If a robot's control fails, something under the turning turret must strike a fixed dog on the base and end the swing. Design that striker. Its seat lies 141 mm from the turning axis and faces down. It has a pocket 24 mm radially by 32 across and 8 deep, and two M12 threads at 28 mm either side. Measured down from the seat, the dog's top edge is at 66 mm, the centre of its rubber pad at 77 and the base's roof at 100. The turret's own wall stands 14.5 mm inward of the seat's centre, down to 25 mm; below it, a round housing stands 17.5 mm inward. The drive's peak of 2560 N m must not bend the striker. A full-speed crash leaves about 970 J for it, which must not break the castings, and it must then be replaceable from below and in front. 300 a year.

The striker should be the fuse: stiff under the drive, folding in a crash. That calls for a ductile steel, so it is milled from S355 flat bar and painted.

The drive's peak is 2560 / 0.141 = 18 kN. The shank is 20 mm radially by 30 across and starts 25 mm below the seat, so the pad has a lever of 52 mm. Stress is 18,200 × 52 / (20 × 30² / 6) = 315 MPa, under the 345 of yield at this thickness. In a crash it folds at 345 × 20 × 30² / 4 = 1550 N m, which is 38 kN on the dog's edge, 41 mm down. The 970 J then bend it by at most 970 / 1550 = 0.6 rad.

The shank ends at 87 mm, well past the dog's edge and 13 mm above the roof. A 3 mm fillet eases its root.

A 7.5 mm tenon takes the sideways force, so the two M12 screws, of class 12.9, carry only the tilt. Their heads are sunk from below. With them out, the block drops by the tenon's height and comes away forward.

The part in build123d (millimetres):

```python
"""J1 stop. Its shank bears the drive's peak, 18 kN, without yielding, and is the weakest link: it folds at 1550 N m, or 38 kN on the dog's edge, which rise to 56 as it hardens.
Of a crash at full speed and reach, 1580 J with the rotor, the brake takes 610 and the shank the rest, in 30 degrees of bend or 24 mm; each screw then holds 69 kN of its 82.
With its screws out, it drops 8 mm and comes away to the front, and is renewed on the standing robot."""

from typing import NamedTuple
from build123d import *

PITCH = {3: 0.5, 4: 0.7, 5: 0.8, 6: 1, 8: 1.25, 10: 1.5, 12: 1.75, 16: 1.5}
TAP_DRILL = {3: 2.5, 4: 3.3, 5: 4.2, 6: 5, 8: 6.8, 10: 8.5, 12: 10.2, 16: 14.5}
CLEAR = {3: 3.4, 4: 4.5, 5: 5.5, 6: 6.6, 8: 9, 10: 11, 12: 13.5}
POINT = 0.18  # height of a drill's point, in diameters
WAYS = {"+X": (1, 0, 0), "-X": (-1, 0, 0), "+Y": (0, 1, 0), "-Y": (0, -1, 0), "+Z": (0, 0, 1), "-Z": (0, 0, -1)}
ADD = Mode.ADD
CUT = Mode.SUBTRACT


def plane(way, level=0, at=(0, 0)):
    """The plane that looks along way, at that level; at gives the other two coordinates in the order x, y, z."""
    u, v = at
    origin = {"X": (level, u, v), "Y": (u, level, v), "Z": (u, v, level)}[way[1]]
    return Plane(origin, x_dir=(0, 1, 0) if way[1] == "X" else (1, 0, 0), z_dir=WAYS[way])


def places(way, level, spots):
    return [Location(plane(way, level, spot)) for spot in spots]


def outline(on, points):
    """A closed sketch through points; a third number rounds that corner."""
    with BuildSketch(on) as sketch:
        Polygon(*[p[:2] for p in points], align=None)
        for u, v, *radius in points:
            if radius and radius[0]:
                fillet(sketch.vertices().sort_by_distance((u, v, 0))[0], radius[0])
    return sketch.sketch


def across(axis, level=0):
    """The sketch plane square to an axis, whose coordinates are the other two in the order x, y, z."""
    return {"X": Plane.YZ.offset(level), "Y": Plane.XZ.offset(-level), "Z": Plane.XY.offset(level)}[axis]


def prism(axis, points, start, end, mode=ADD, taper=0):
    """An outline drawn at start and extruded along an axis to end."""
    way = ("+" if end > start else "-") + axis
    extrude(outline(across(axis, start), points), abs(end - start), dir=WAYS[way], taper=taper, mode=mode)


def slab(axis, u0, u1, v0, v1, start, end, radius=0, mode=ADD, taper=0):
    prism(axis, [(u0, v0, radius), (u1, v0, radius), (u1, v1, radius), (u0, v1, radius)], start, end, mode, taper)


def turned(profile, axis="Z", at=(0, 0), mode=ADD):
    """Revolves corners (diameter, level, radius if any) about an axis."""
    base = plane("+" + axis, 0, at)
    half = Plane(base.origin, x_dir=base.x_dir, z_dir=-base.y_dir)
    revolve(outline(half, [(d / 2, *rest) for d, *rest in profile]), Axis(base.origin, base.z_dir), mode=mode)


class Holes(NamedTuple):
    """Holes from level into the metal. kind: drill, tap or ream; sink: diameter and depth of a counterbore; clear: how far above level it begins."""
    way: str
    level: float
    spots: list
    d: float
    depth: float
    kind: str = "drill"
    through: bool = False
    sink: tuple = None
    clear: float = 0

    def pilot(self):
        """Diameter and depth of the drilled hole."""
        d, more = {"tap": (TAP_DRILL.get(self.d), 2.5 * PITCH.get(self.d, 0)), "ream": (self.d - 0.2, 1), "drill": (self.d, 0)}[self.kind]
        return d, self.depth + more * (not self.through)

    def cut(self):
        d, depth = self.pilot()
        floor = [(0, -depth - POINT * d * (not self.through)), (d, -depth)] if self.kind == "drill" or not self.through else [(0, -depth)]
        wall = [(d, -self.depth), (self.d, -self.depth)] if self.kind != "drill" and not self.through else [(self.d, -depth)] * (self.kind != "drill")
        mouth = [(self.d, -self.sink[1]), (self.sink[0], -self.sink[1]), (self.sink[0], self.clear)] if self.sink else [(self.d, self.clear)]
        with BuildPart() as tool:
            turned([*floor, *wall, *mouth, (0, self.clear)])
        add([tool.part.moved(place) for place in places(self.way, self.level, self.spots)], mode=CUT)

    def seats(self):
        """Where the heads of its screws bear."""
        return places(self.way, self.level - sum(WAYS[self.way]) * (self.sink[1] if self.sink else 0), self.spots)

    def threads(self):
        ends = lambda spot: [list(plane(self.way, self.level, spot).offset(-depth).origin) for depth in (self.sink[1] if self.sink else 0, self.depth)]
        return [{"male": False, "d": self.d, "pitch": PITCH[self.d], "from": ends(s)[0], "to": ends(s)[1]} for s in self.spots if self.kind == "tap"]


def machine(*features):
    for feature in features:
        feature.cut()


STOP_SHANK = (20, 30, 62)
STOP_HEAD = (28, 78, 25)
STOP_TENON = (24, 32, 8)
STOP_BOLTS = [(0, -28), (0, 28)]
TENON_HALF, TENON_LENGTH, TENON_CORNER = [(size - 0.1) / 2 for size in STOP_TENON[:2]], STOP_TENON[2] - 0.5, 5
HEAD_CORNER, SHANK_CORNER, SHANK_ROOT = 10, 1, 3
STOP_SCREWS = Holes("-Z", -STOP_HEAD[2], STOP_BOLTS, CLEAR[12], STOP_HEAD[2], through=True, sink=(19, 13))

(x, y), (head_x, head_y, head), (shank_x, shank_y, shank) = TENON_HALF, STOP_HEAD, STOP_SHANK
with BuildPart() as stop:
    slab("Z", -head_x / 2, head_x / 2, -head_y / 2, head_y / 2, 0, -head, HEAD_CORNER)
    slab("Z", -shank_x / 2, shank_x / 2, -shank_y / 2, shank_y / 2, -head, -head - shank, SHANK_CORNER)
    fillet(stop.faces().filter_by(Axis.Z).sort_by(Axis.Z)[1].inner_wires()[0].edges(), SHANK_ROOT)
    slab("Z", -x, x, -y, y, 0, TENON_LENGTH, TENON_CORNER)
    chamfer(stop.faces().sort_by(Axis.Z)[-1].edges(), 1)
    machine(STOP_SCREWS)

result = stop.part
```
